Design the fixed tube that takes the cables up through a robot's turning base joint and keeps gear oil off them.

Heights are from the underside of the reducer's carrier, z = 0.
- Foot: held in a Ø90 seat, 10 deep, in the base below z = 0, and clamped there by the carrier. Oil must not pass it.
- Carrier: Ø78 bore up to z = 100.
- Gear: runs round the tube on two ball bearings 70 x 90 x 10, from z = 131 to 151, at about 1100 rpm. It pushes sideways with up to 2.3 kN and must not climb.
- Column: turns above, with a shaft seal for Ø68 at z = 238 to 248.
- Cables: a bundle of Ø50, plus 3 mm liners at both mouths.

One per robot, 1,500 a year.

The cables and liners need at least 56 mm and the seal runs on 68, so the tube is a thin wall between the two. I turn it from C45 hollow bar with a 62 mm bore; C45 can be induction-hardened where the seal runs.

The foot is a Ø90 flange, 10 thick, with an O-ring groove in its rim. Clamped under the carrier, it needs no screws. Above it the body is Ø74, which clears the carrier by 2 mm a side and ends at z = 131 as the bearings' shoulder. The edge of that shoulder is broken by only 0.3, which leaves a flat of Ø73.4: these bearings need at least 73.2 to get past their own rounded corner, and the 1 mm chamfer of the tube's other edges would leave only 72.

The bearing seat is ground to 70, with a snap-ring groove at 151 that keeps the gear down. From 156 the tube is Ø68, so the bearings slide over it freely. The last 30 mm are hardened and ground for the seal.

Bending is small: 2300 N × 146 mm over 20,200 mm³ is about 17 MPa.

The model, in CadQuery:

```python
"""Cable tube."""

import cadquery as cq

SNUG = 0.01  # interference of a shaft in a ball bearing (k5)
TIGHT = 0.04  # interference of the foot in its seat in the base, on the diameter
EDGE = 1

SNAP_RING_70 = (70, 68.2, 2)  # seat, floor, thickness
MAIN_PILOT = 4
BASE_TOP = 254
A1_AT = BASE_TOP - MAIN_PILOT
CENTRE_BEARING, CENTRE_CLIP = 131, 151  # above the A1 carrier's face
SHOULDER_EDGE = 0.3  # it leaves the bearings' shoulder a flat of 73.4; they need 73.2
TUBE_SEAL, TUBE_FLANGE, CABLE_TUBE_BORE = 68, (90, 10), 62  # the cable tube stands in the deck, under the A1 carrier
TUBE_SEAT = 498
TUBE_END, TUBE_RING = TUBE_SEAT - A1_AT + 5, 86


def groove(seat, floor, low, high):
    """A square groove in a shaft, from the diameter seat to the diameter floor."""
    return (
        cq.Workplane("XY", origin=(0, 0, low))
        .circle(seat / 2 + 0.2)
        .circle(floor / 2)
        .extrude(high - low)
    )


foot = -TUBE_FLANGE[1]
flange_r = (TUBE_FLANGE[0] + TIGHT) / 2
shoulder_r = 74 / 2
bearing_r = (70 + SNUG) / 2
seal_r = TUBE_SEAL / 2
bore_r = CABLE_TUBE_BORE / 2
bearing_end = CENTRE_CLIP + 5

# The turned blank, as (radius, height) points
profile = [
    (flange_r - EDGE, foot),
    (flange_r, foot + EDGE),
    (flange_r, -EDGE),
    (flange_r - EDGE, 0),
    (shoulder_r, 0),
    (shoulder_r, CENTRE_BEARING - SHOULDER_EDGE),
    (shoulder_r - SHOULDER_EDGE, CENTRE_BEARING),
    (bearing_r, CENTRE_BEARING),
    (bearing_r, bearing_end - (bearing_r - seal_r)),
    (seal_r, bearing_end),
    (seal_r, TUBE_END - EDGE),
    (seal_r - EDGE, TUBE_END),
    (bore_r + EDGE, TUBE_END),
    (bore_r, TUBE_END - EDGE),
    (bore_r, foot + EDGE),
    (bore_r + EDGE, foot),
]

seat, floor, thickness = SNAP_RING_70

result = (
    cq.Workplane("XZ")
    .polyline(profile)
    .close()
    .revolve(360, (0, 0, 0), (0, 1, 0))
    .cut(groove(TUBE_FLANGE[0], TUBE_RING + 0.8, -6.4, -3.6))
    .cut(groove(seat, floor, CENTRE_CLIP, CENTRE_CLIP + thickness + 0.1))
)
```
